This part rides on a robot's column and carries its arm, which brings about 430 N m of tilt and, in a blow on the swing's end stop, up to 9 kN m about the vertical. Measured from the middle of the arm's mounting face, the arm has six M10 screws at x = 0 and ±80, y = ±85 and two 10 mm dowels at (-40, 85) and (40, -85); 65 mm behind that face lie four guide blocks at x = ±70, y = ±50, each with M6 threads on a 35 mm square, and between them, 41 mm behind the face, a nut bracket 80 mm wide with four M8 threads at x = ±30, y = -6 and 18. The column leaves 198 mm of width, the blocks and the nut must be greased from one side, through a port in the column 33 mm behind the face, and bellows 190 mm wide join above and below, each with two M4 screws at x = ±50, 8 mm behind the face. At mid-stroke the port lies 13 mm below the middle, and an 8 mm pin goes through it into this part to find the lift's zero; 300 are needed a year.

The two faces must stay parallel under the tilt, so I choose a thick iron sand casting, milled front and back: 192 mm wide, 225 mm high and 65 mm deep. It clears the column by 3 mm on each side.

A channel 90 mm wide in the back makes room for the nut bracket and leaves a 41 mm web. From the front, a pocket of 84 x 130 mm, 24 mm deep, takes out weight and brings the M8 heads to a 17 mm wall. The sixteen M6 screws go in from the front through deep counterbores that leave 18 mm under the heads, so short screws do and the arm's face stays flat.

Three grease nipples sit sunk in one side. Cross drillings lead to the upper blocks, the lower blocks and the nut, with an O-ring recess at each outlet. The blow pulls each of the arm's outer screws with 9 / 0.16 / 2 = 28 kN, so their threads are 22 mm deep.

The part in FreeCAD (millimetres):

```python
"""Carriage. It lies on its front face: the origin lies in that face at the middle of the arm's six screws, x runs across the column, y up it and z toward the guide blocks."""

import math
import FreeCAD as App
import Part
from FreeCAD import Vector

PITCH = {3: 0.5, 4: 0.7, 5: 0.8, 6: 1, 8: 1.25, 10: 1.5, 12: 1.75}  # ISO 261
CLEARANCE = {3: 3.4, 4: 4.5, 5: 5.5, 6: 6.6, 8: 9, 10: 11, 12: 13.5}  # ISO 273, medium
COUNTERBORE = {3: 6, 4: 8, 5: 10, 6: 11, 8: 14, 10: 17.5, 12: 20}
DRILL_POINT = 0.3  # of the diameter, at 118 degrees
DRAFT = 1
LEAD_IN = 0.5
SLOT_PLAY = 1  # a dowel's slot is so much longer than it is wide
FIXTURE_SINK = (13, 5)
GREASE_WAY_D = 9
GREASE_THREAD_L = 10
PORT_RECESS = (9, 1.2)
UP, DOWN, FRONT, REAR, NEAR, FAR = (0, 0, 1), (0, 0, -1), (-1, 0, 0), (1, 0, 0), (0, -1, 0), (0, 1, 0)
LIFT_POSE = 130  # above the middle of the stroke
PLATE_FRONT = -91
SIDE_CAP_Z = 954
GREASE_X, GREASE_PORT_D, NIPPLE_SINK, ZERO_PIN = -58, 18, 14, 8  # at the grease port in the column's side, which also takes the lift's zero pin
CARRIAGE_Z = 1097
SEAT_X = 14
RAIL_Y = 70
RAIL_Z = CARRIAGE_Z - LIFT_POSE
BLOCK_H = 40
BLOCK_HOLES = 35
BLOCK_Z = 50  # above and below the carriage's middle
NUT_Z = -14
CARRIAGE_HALF, CARRIAGE_UP, CARRIAGE_DOWN = 96, 106, 119
CARRIAGE_WEB_X, CARRIAGE_CHANNEL, CARRIAGE_POCKET, BLOCK_GRIP = -50, 90, (84, 130, 24), 18
BRACKET_H = 40
BRACKET_SCREWS = (60, 24)
BELLOWS_SCREW_X = -83
BELLOWS_SCREW_Y = 50
ROOT_SCREWS = [(y, z) for y in (-80, 0, 80) for z in (-85, 85)]
ROOT_PINS = [(-40, 85), (40, -85)]


class Holes:
    def __init__(self, kind, d, depth, at, way, through=False, sink=None, pitch=None, spare=0, along=None):
        self.kind, self.d, self.depth, self.at, self.way = kind, d, depth, at, way
        self.through, self.sink, self.pitch, self.spare, self.along = through, sink, pitch, spare, along


def drilled(d, depth, at, way=DOWN, through=True, sink=None):
    return Holes("drill", d, depth, at, way, through, sink)


def reamed(d, depth, at, way=DOWN, through=False, spare=1.5):
    return Holes("ream", d, depth, at, way, through, spare=spare)


def slotted(d, depth, at, centre, way=DOWN):
    """A dowel or spigot at centre places the piece, and a dowel in this slot clocks it. The slot points at the centre, so the distance between the two may scatter."""
    return Holes("slot", d, depth, [at], way, along=Vector(*centre) - Vector(*at))


def doweled(d, depth, pair, way=DOWN):
    """For two dowels that stand in the other piece: a hole and a slot."""
    return [reamed(d, depth, pair[:1], way), slotted(d, depth, *pair[::-1], way)]


def tapped(d, depth, at, way=DOWN, through=False, pitch=None, spare_turns=3, sink=None):
    return Holes("tap", d, depth, at, way, through, sink, pitch or PITCH[d], spare_turns * (pitch or PITCH[d]))


def counterbored(m, sink, depth, at, way=DOWN):
    return Holes("drill", CLEARANCE[m], depth, at, way, True, (COUNTERBORE[m], sink))


def grease_way(length, at, way, sink=None):
    """A drilling whose mouth takes a nipple or a plug."""
    return [drilled(GREASE_WAY_D, length, at, way, through=False),
            tapped(10, GREASE_THREAD_L + (sink[1] if sink else 0), at, way, pitch=1, sink=sink)]


def grease_port(d, depth, at, way=DOWN):
    """A drilling from a joint face, with a recess for the O-ring that seals it."""
    return drilled(d, depth, at, way, through=False, sink=PORT_RECESS)


def fixture_holes(at, way, depth, near=False, far=False, sink=FIXTURE_SINK):
    """For the screws that hold a piece on the mill's plate; a sink at the near or the far end takes their heads below a face that is milled."""
    back = tuple(-w for w in way)
    ends = [(at, way)] * near + [([tuple(p + depth * w for p, w in zip(point, way)) for point in at], back)] * far
    return [drilled(CLEARANCE[6], depth, at, way), *(drilled(*sink, *end, through=False) for end in ends)]


def pilot_of(holes):
    """Diameter and depth of the drill that goes first."""
    return holes.d - {"tap": holes.pitch, "ream": 0.2, "slot": 0.5, "drill": 0}[holes.kind], holes.depth + (0 if holes.through else holes.spare)


def grid_of(w, h, centre=(0, 0)):
    return [(centre[0] + i * w / 2, centre[1] + j * h / 2) for i, j in ((1, 1), (-1, 1), (-1, -1), (1, -1))]


def at_z(points, z):
    return [(x, y, z) for x, y in points]


def at_x(points, x):
    return [(x, y, z) for y, z in points]


def spun(points):
    """A revolve about z of a profile of (radius, z)."""
    corners = [Vector(r, 0, z) for r, z in points]
    face = Part.Face(Part.makePolygon(corners + corners[:1]))
    return face.revolve(Vector(0, 0, 0), Vector(0, 0, 1), 360)


def rounded_outline(w, h, r, z):
    centres = grid_of(w - 2 * r, h - 2 * r)
    arcs = [Part.makeCircle(r, Vector(x, y, z), Vector(0, 0, 1), 90 * k, 90 * (k + 1)) for k, (x, y) in enumerate(centres)]
    edges = []
    for k, arc in enumerate(arcs):
        edges += [arc, Part.makeLine(arc.Vertexes[-1].Point, arcs[(k + 1) % 4].Vertexes[0].Point)]
    return Part.Wire(edges)


def rounded(z, w, h, r, amount, taper=0):
    """A prism of a rounded rectangle."""
    inset = amount * math.tan(math.radians(taper))
    return Part.makeLoft([rounded_outline(w, h, r, z), rounded_outline(w - 2 * inset, h - 2 * inset, r - inset, z + amount)], True, True)


def slot_prism(length, width, z, amount):
    """A prism of a slot along x."""
    r, c = width / 2, (length - width) / 2
    a, b, d, e = Vector(c, -r, z), Vector(c, r, z), Vector(-c, r, z), Vector(-c, -r, z)
    outline = Part.Wire([
        Part.Arc(a, Vector(c + r, 0, z), b).toShape(),
        Part.makeLine(b, d),
        Part.Arc(d, Vector(-c - r, 0, z), e).toShape(),
        Part.makeLine(e, a)])
    return Part.Face(outline).extrude(Vector(0, 0, amount))


def mouths(holes):
    """Placements with z into the piece."""
    way = Vector(*holes.way)
    along = holes.along or Vector(*(REAR if holes.way[2] else DOWN))
    turn = App.Rotation(along, way.cross(along), way, "ZXY")
    return [App.Placement(Vector(*at), turn) for at in holes.at]


def cut_holes(part, *groups, above=0.0):
    for holes in groups:
        r, (pilot, depth) = holes.d / 2, pilot_of(holes)
        places = mouths(holes)
        if holes.kind == "slot":
            slot = slot_prism(holes.d + SLOT_PLAY, holes.d, -above, holes.depth + above)
            part = part.cut([slot.transformed(place.toMatrix()) for place in places])
            r = pilot / 2
        if holes.sink:
            mouth = [(holes.sink[0] / 2, -above), (holes.sink[0] / 2, holes.sink[1]), (r, holes.sink[1])]
        elif holes.kind == "ream":
            mouth = [(r + LEAD_IN + above, -above), (r, LEAD_IN)]
        else:
            mouth = [(r, -above)]
        if holes.through:
            floor = [(r, holes.depth), (0, holes.depth)]
        else:
            floor = dict.fromkeys([(r, holes.depth), (pilot / 2, holes.depth), (pilot / 2, depth), (0, depth + DRILL_POINT * pilot)])
        tool = spun([(0, -above), *mouth, *floor])
        part = part.cut([tool.transformed(place.toMatrix()) for place in places]).removeSplitter()
    return part


BELLOWS_SCREWS = [(BELLOWS_SCREW_X, s * BELLOWS_SCREW_Y) for s in (1, -1)]
CARRIAGE_T, CARRIAGE_WEB_T = SEAT_X - BLOCK_H - PLATE_FRONT, CARRIAGE_WEB_X - PLATE_FRONT
BLOCKS = grid_of(2 * RAIL_Y, 2 * BLOCK_Z)
BLOCK_SCREWS = [p for at in BLOCKS for p in grid_of(BLOCK_HOLES, BLOCK_HOLES, at)]
BRACKET_GRIP, BRACKET_Y, GREASE_Z = 13, NUT_Z + BRACKET_H / 2, GREASE_X - PLATE_FRONT
NUT_BRACKET_SCREWS = grid_of(*BRACKET_SCREWS, (0, BRACKET_Y))
NIPPLES = at_x([(y, GREASE_Z) for y in (BLOCK_Z, -BLOCK_Z, BRACKET_Y)], -CARRIAGE_HALF)
GALLERY_ENDS = at_x([(y, GREASE_Z) for y in (BLOCK_Z, -BLOCK_Z)], CARRIAGE_HALF)
GREASE_OUTLETS = at_z(BLOCKS, CARRIAGE_T) + [(0, BRACKET_Y, CARRIAGE_WEB_T)]
CARRIAGE_HOLES = [
    counterbored(6, CARRIAGE_T - BLOCK_GRIP, CARRIAGE_T, at_z(BLOCK_SCREWS, 0), UP),
    counterbored(8, CARRIAGE_WEB_T - CARRIAGE_POCKET[2] - BRACKET_GRIP, CARRIAGE_WEB_T - CARRIAGE_POCKET[2], at_z(NUT_BRACKET_SCREWS, CARRIAGE_POCKET[2]), UP),
    tapped(10, 22, at_z(ROOT_SCREWS, 0), UP),
    *doweled(10, 16, at_z(ROOT_PINS, 0), UP),
    *grease_way(CARRIAGE_HALF + 2, NIPPLES, REAR, (GREASE_PORT_D, NIPPLE_SINK)), *grease_way(CARRIAGE_HALF + 2, GALLERY_ENDS, FRONT),
    grease_port(3, CARRIAGE_T - GREASE_Z - 2, GREASE_OUTLETS[:-1]), grease_port(3, CARRIAGE_WEB_T - GREASE_Z - 2, GREASE_OUTLETS[-1:]),
    reamed(ZERO_PIN, 12, [(-CARRIAGE_HALF, SIDE_CAP_Z - RAIL_Z, GREASE_Z)], REAR),
    tapped(4, 10, [(y, CARRIAGE_UP, x - PLATE_FRONT) for x, y in BELLOWS_SCREWS], NEAR),
    tapped(4, 12, [(y, -CARRIAGE_DOWN, x - PLATE_FRONT) for x, y in BELLOWS_SCREWS], FAR)]
CARRIAGE_FIXTURE = fixture_holes(at_z(grid_of(50, 72), CARRIAGE_WEB_T), DOWN, CARRIAGE_WEB_T - CARRIAGE_POCKET[2], True)


def carriage_casting(stock=0.0):
    lean = math.tan(math.radians(DRAFT))
    narrow = CARRIAGE_HALF - lean * (CARRIAGE_T / 2 + stock)
    half = [(narrow, -stock), (CARRIAGE_HALF, CARRIAGE_T / 2), (narrow, CARRIAGE_T + stock), (CARRIAGE_CHANNEL / 2 - stock / 2, CARRIAGE_T + stock),
            (CARRIAGE_CHANNEL / 2 - stock, CARRIAGE_WEB_T + stock)]
    outline = [Vector(x, -CARRIAGE_DOWN - 2 * stock, z) for x, z in half + [(-x, z) for x, z in half[::-1]]]
    body = Part.Face(Part.makePolygon(outline + outline[:1])).extrude(Vector(0, CARRIAGE_UP + CARRIAGE_DOWN + 4 * stock, 0))
    w, h, depth = CARRIAGE_POCKET
    pocket = rounded(-stock, w + 4 * lean * stock, h + 4 * lean * stock, 12, depth + stock, taper=2 * DRAFT)
    pocket = pocket.makeFillet(3, [e for e in pocket.Edges if e.CenterOfMass.z > depth - 0.01])
    return body.cut(pocket)


carriage = cut_holes(carriage_casting(), *CARRIAGE_HOLES, *CARRIAGE_FIXTURE)

result = carriage
Part.show(result)
```
